Two small servo motors lie side by side in a robot's forearm, pointing opposite ways. Each drives a toothed belt and must be adjustable along its seat. One design has to serve both.

- Datum: the middle of four M4 threads at 144 × 20 mm, in a pocket 166 × 41 mm with 7 mm corners.
- Motor axis 41.7 mm from the datum along the length.
- Motor: 40 mm square flange, 30 mm spigot 2.5 mm high, four M4 clearance holes on a 46 mm circle at 45°. Screws enter from the motor's side.
- The other motor's end, 29 mm across, reaches 3 mm into this part's space at −41.7 mm, with its leads beside it.
- Belt adjustment: at least 1.5 mm each way.
- Motor torque 0.48 N m on a pulley of 14.3 mm radius.
- 800 a year.

The belt pulls with 0.48/0.0143 = 34 N plus its tension, so a flat plate held by friction under four screws is enough. I use 4 mm mild steel, laser cut, tapped in a jig and zinc plated. That thickness swallows the 2.5 mm spigot and gives the motor screws nearly six pitches of M4 thread.

The plate is 160 × 40 mm in a 166 mm pocket, so it can slide 3 mm each way. Its four slots, 8.5 × 4.5 mm, limit that to 2.25 mm.

A 30.3 mm hole centres the motor, and two threads diagonally across it hold the flange. Beside it a window of 73 × 30.5 mm lets the other motor's end and leads through, with 0.75 mm above and below that end. The same plate, turned half round, fits the opposite side.

The part in CadQuery (millimetres):

```python
"""Motor plate."""

import math
import cadquery as cq


def pitch_radius(pitch, teeth):
    return teeth * pitch / (2 * math.pi)


def centres(pitch, teeth, driver, driven):
    """The distance between the two pulleys of a tight belt."""
    free = pitch * (teeth - (driver + driven) / 2)
    return (free + math.sqrt(free**2 - 8 * pitch_radius(pitch, driver - driven) ** 2)) / 4


CLEAR = {3: 3.4, 4: 4.5, 5: 5.5, 6: 6.6, 8: 9, 10: 11, 12: 13}
SERVO_40 = {"spigot": 30, "pcd": 46, "screw": 4}
J5_BELT = (3, 210, 30, 30)  # pitch, teeth, driver, driven
J6_BELT = (3, 264, 30, 30)
WRIST_MOTOR_Z = 74
PLATE_T = 4
PLATE_SIZE = (160, 40)
PLATE_SCREWS = (144, 20)
J5_MOTOR_X, J6_MOTOR_X = (-math.sqrt(centres(*belt) ** 2 - WRIST_MOTOR_Z**2) for belt in (J5_BELT, J6_BELT))
PLATE_X = (J5_MOTOR_X + J6_MOTOR_X) / 2

PLATE_MOTOR = J5_MOTOR_X - PLATE_X

# for the other motor's encoder and leads
window = (
    cq.Workplane("XY")
    .center(-24.5, 0)
    .rect(73, 30.5)
    .extrude(PLATE_T)
    .edges("|Z")
    .fillet(8)
)

plate = (
    cq.Workplane("XY")
    .rect(*PLATE_SIZE)
    .extrude(PLATE_T)
    .edges("|Z")
    .fillet(7)
    .cut(window)
    .faces(">Z")
    .workplane(origin=(PLATE_MOTOR, 0, PLATE_T))
    .hole(SERVO_40["spigot"] + 0.3)
    .faces(">Z")
    .workplane(origin=(PLATE_MOTOR, 0, PLATE_T))
    .polarArray(SERVO_40["pcd"] / 2, 45, 360, 2)
    .hole(SERVO_40["screw"])
    .faces(">Z")
    .workplane(origin=(0, 0, PLATE_T))
    .rarray(*PLATE_SCREWS, 2, 2)
    .slot2D(CLEAR[4] + 4, CLEAR[4])
    .cutThruAll()
)

result = plate
```
